A lapping machine stands in a coolant tray whose front juts out toward the operator. This part is the wall round that front.

Datum: x and y from the wheel axis, z from the hall floor, in mm.
- The tray floor is 3 mm plate. Its edge runs through (-197, -899), (-587, -364), (-587, 364) and (-199, 717).
- The floor's underside is at z 800 behind x = -205 and rises evenly to 875 at the front.
- The neighbouring walls are 3 mm thick. One begins at y = -925 with its outer face at x = -200, the other at x = -150 with its outer face at y = 720.
- All walls end at z 1,000.
- The joints must hold water-based coolant. The tray is hosed down daily.
- Forty are needed a year.

The wall has to follow four corners and a rising floor without leaking. I make it from one strip of 3 mm S235, laser-cut and folded four times. Five separate strips would need a watertight weld at each corner.

The lower edge is cut to the floor's slope. It runs from z 800 at the back corners to 872 along the front, never more than 3 mm below the floor's underside. The floor's edge therefore butts against the inner face and can be welded along its whole length. At the front the wall still stands 122 mm above the floor.

The strip runs on past the outer corners, 25 mm at one end and 50 mm at the other. That puts the butt welds to the next walls on flat sheet, clear of the bends. At 3 mm it matches those walls. Powder coating follows welding, so the seams are covered too.

CAD program (build123d, mm):

```python
"""Tray front wall."""

import math
from build123d import *

SHEET, PLATE = 2, 3
BASE_X0 = -198
DECK = 800
LOADER_X1 = 858
LOADER_Y0 = -1058
FRONT, SIDE = BASE_X0 - SHEET, LOADER_Y0 - SHEET  # outer faces of the panels
RIM = 1000
TRAY_NOSE = -590
NOSE_Z = 875
TRAY_X1 = LOADER_X1 + SHEET
TRAY_PLAN = [(FRONT, -900), (TRAY_NOSE, -365), (TRAY_NOSE, 365), (FRONT, 720), (505, 720), (755, 470), (755, -345),
             (TRAY_X1, -345), (TRAY_X1, SIDE), (FRONT, SIDE)]
TRAY_SEAMS = [(FRONT, -925), (-150, 720), (805, -345)]
ADD = Mode.ADD
CUT = Mode.SUBTRACT
HOME = Location()
SECTION = {"X": Plane.YZ, "Y": Plane.XZ, "Z": Plane.XY}
WAY = {"+X": Vector(1, 0, 0), "-X": Vector(-1, 0, 0), "+Y": Vector(0, 1, 0), "-Y": Vector(0, -1, 0), "+Z": Vector(0, 0, 1), "-Z": Vector(0, 0, -1)}


def rect(u0, u1, v0, v1, r=0):
    return [(u0, v0, r), (u1, v0, r), (u1, v1, r), (u0, v1, r)]


def outline(corners):
    """A face through corners (u, v), or (u, v, radius) where they are rounded."""
    points, turns = [Vector(*corner[:2]) for corner in corners], []
    for k, (corner, point) in enumerate(zip(corners, points)):
        radius = corner[2] if len(corner) > 2 else 0
        if radius:
            back, ahead = ((points[(k + step) % len(points)] - point).normalized() for step in (-1, 1))
            half = math.radians(back.get_angle(ahead)) / 2
            leg, rise = radius / math.tan(half), radius / math.sin(half) - radius
            turns.append([point + back * leg, point + (back + ahead).normalized() * rise, point + ahead * leg])
        else:
            turns.append([point])
    return joined_up(turns)


def joined_up(turns):
    """A face whose corners and three-point arcs are joined by straight lines."""
    edges = []
    for turn, following in zip(turns, turns[1:] + turns[:1]):
        if len(turn) == 3:
            edges.append(Edge.make_three_point_arc(*turn))
        if (following[0] - turn[-1]).length > 1e-6:
            edges.append(Edge.make_line(turn[-1], following[0]))
    return Face(Wire(edges))


def sheet_faces(path, t):
    """Both faces of a sheet folded along path, with inside radii of one thickness; t lies to the left, or to the right if negative."""
    ways = [(Vector(*b) - Vector(*a)).normalized() for a, b in zip(path, path[1:])]
    near, far = [], []
    for point, before, after in zip(path, ways[:1] + ways, ways + ways[-1:]):
        mitre = Vector(-before.Y - after.Y, before.X + after.X) * (t / (1 + before.dot(after)))
        turn = before.cross(after).Z * t
        radii = (0, 0) if abs(turn) < 1e-9 else (2, 1) if turn > 0 else (1, 2)
        near.append((*point, radii[0] * abs(t)))
        far.append((point[0] + mitre.X, point[1] + mitre.Y, radii[1] * abs(t)))
    return near, far


def folded(path, t):
    near, far = sheet_faces(path, t)
    return near + far[::-1]


def push(faces, axis, start, end, mode=ADD, at=HOME):
    """Extrudes faces along an axis, from start to end."""
    plane = at * Pos(WAY["+" + axis] * start) * SECTION[axis].location
    way = (at * Pos(WAY["+" + axis])).position - at.position
    extrude([plane * face for face in faces], amount=end - start, dir=way, mode=mode)


def prism(corners, axis, start, end, mode=ADD, at=HOME):
    push([outline(corners)], axis, start, end, mode, at)


def spin(angle):
    return Rot(0, 0, angle)


def aimed(spot, z, target):
    """A place whose x points to a target in plan."""
    return Pos(*spot, z) * spin(math.degrees(math.atan2(target[1] - spot[1], target[0] - spot[0])))


edge = NOSE_Z - PLATE
with BuildPart() as part:
    prism(folded([TRAY_SEAMS[0], *TRAY_PLAN[:4], TRAY_SEAMS[1]], -PLATE), "Z", DECK, RIM)
    prism(rect(TRAY_NOSE, TRAY_NOSE + PLATE, TRAY_PLAN[1][1], TRAY_PLAN[2][1]), "Z", DECK, edge, CUT)
    for nose, foot in (TRAY_PLAN[1::-1], TRAY_PLAN[2:4]):
        prism([(-20, DECK), (math.dist(nose, foot) - 10, DECK), (10, edge), (-20, edge)], "Y", -20, 20, CUT, aimed(nose, 0, foot))

result = part.part
```
